Below a breaker's fixed rail hook, one sprung catch per pole must snap behind the lower lip of a 35 mm hat rail, 1 mm thick with its edge 17.5 mm below the rail's middle, and clamp it against sliding. All heights being below that middle, it runs through a case opening at 45 mm, 10.2 mm wide and from 1.05 to 4.1 mm behind the rail's face; a 2.6 mm spring, 9.7 mm long when fitted, pushes it up with 3 N plus 1.3 N/mm from a seat at 34.5 mm that reaches 1.3 mm past the mid-plane, and base ribs at 36 and 27.6 mm serve as stops. Within 2.8 mm of travel it must free the lip, and 1.5 x 14 mm pins at 46.5 mm join the catches at 17.8 mm pitch so that one screwdriver draws all three; the yearly need is 300,000.

Three jobs shape this catch: snapping on, clamping and letting go. Glass-filled PA6 is stiff enough for a bar 10 x 2.8 mm and 36.6 mm long, and moulding forms the ramp, wedge and notch together.

The tip reaches to 15.4 mm below the rail's middle. Behind it a ramp 1.8 mm deep lets the lip push the slider aside. In front a wedge rises 0.55 mm. It meets the 1 mm lip about 1 mm before the end stop, so the spring keeps it tight with 3 + 1.3 = 4.3 N, and 1.1 mm of tip still lies behind the lip. Drawn back 2.8 mm, the tip clears the edge by 0.7 mm.

The spring's notch is open at one side, so the slider drops over spring and seat. It is 11.2 mm long against 8.4 mm between the stops, which gives the 2.8 mm travel. Blind holes 3.2 mm deep keep the joining pins captive. A 6 x 2 mm slot beyond the case takes the screwdriver.

The model, in CadQuery:

```python
"""Rail slider."""

import cadquery as cq

PITCH = 17.8
PLAY = 0.1
SIDE = PITCH / 2
BACK = -5.5
RAIL = 17.7
LIP = 1.2
REACH = 2.3
PIN_L = 14
SLIDER_X = (-4, -LIP)
SLIDER_HALF = 5
SLIDER_END = -52
SLIDER_SEAT = -36
SLIDER_PIN_AT, SLIDER_PIN_D = -46.5, 1.5  # pins join the sliders, so that one screwdriver draws all three
WEDGE = [(-LIP, -15.9), (-0.65, -17.6), (-0.65, -18), (-LIP, -18.3)]  # the springs drive it under the rail's lip, which it clamps
SLIDER_MID = sum(SLIDER_X) / 2
SLIDER_SPRING = dict(wire=0.35, outer=2.6, active_coils=10, free_length=12, fitted_length=9.7)
SLIDER_NOTCH = SLIDER_SEAT + 1.5 + SLIDER_SPRING["fitted_length"]

rear, front = SLIDER_X
tip = REACH - RAIL
slider = (
    cq.Workplane("XY")
    .polyline([(front, SLIDER_END), *reversed(WEDGE), (front, tip), (front - 1, tip), (rear, -RAIL), (rear, SLIDER_END)])
    .close()
    .extrude(SLIDER_HALF, both=True)
)
notch = (
    cq.Workplane("YZ")
    .center(SLIDER_SEAT, -SLIDER_HALF)
    .rect(SLIDER_NOTCH - SLIDER_SEAT, SLIDER_HALF + 1.5, centered=False)
    .extrude(BACK)
)
slot = (  # for a screwdriver
    cq.Workplane("YZ")
    .center(SLIDER_END + 2.8, 0)
    .rect(2, 6)
    .extrude(BACK)
    .edges("|X")
    .fillet(0.5)
)
pins = (
    cq.Workplane("XY")
    .pushPoints([(SLIDER_MID, SLIDER_PIN_AT, s * SIDE) for s in (1, -1)])
    .cylinder(PIN_L + 2 * PLAY, (SLIDER_PIN_D + PLAY) / 2)
)

result = slider.cut(notch).cut(slot).cut(pins)
```
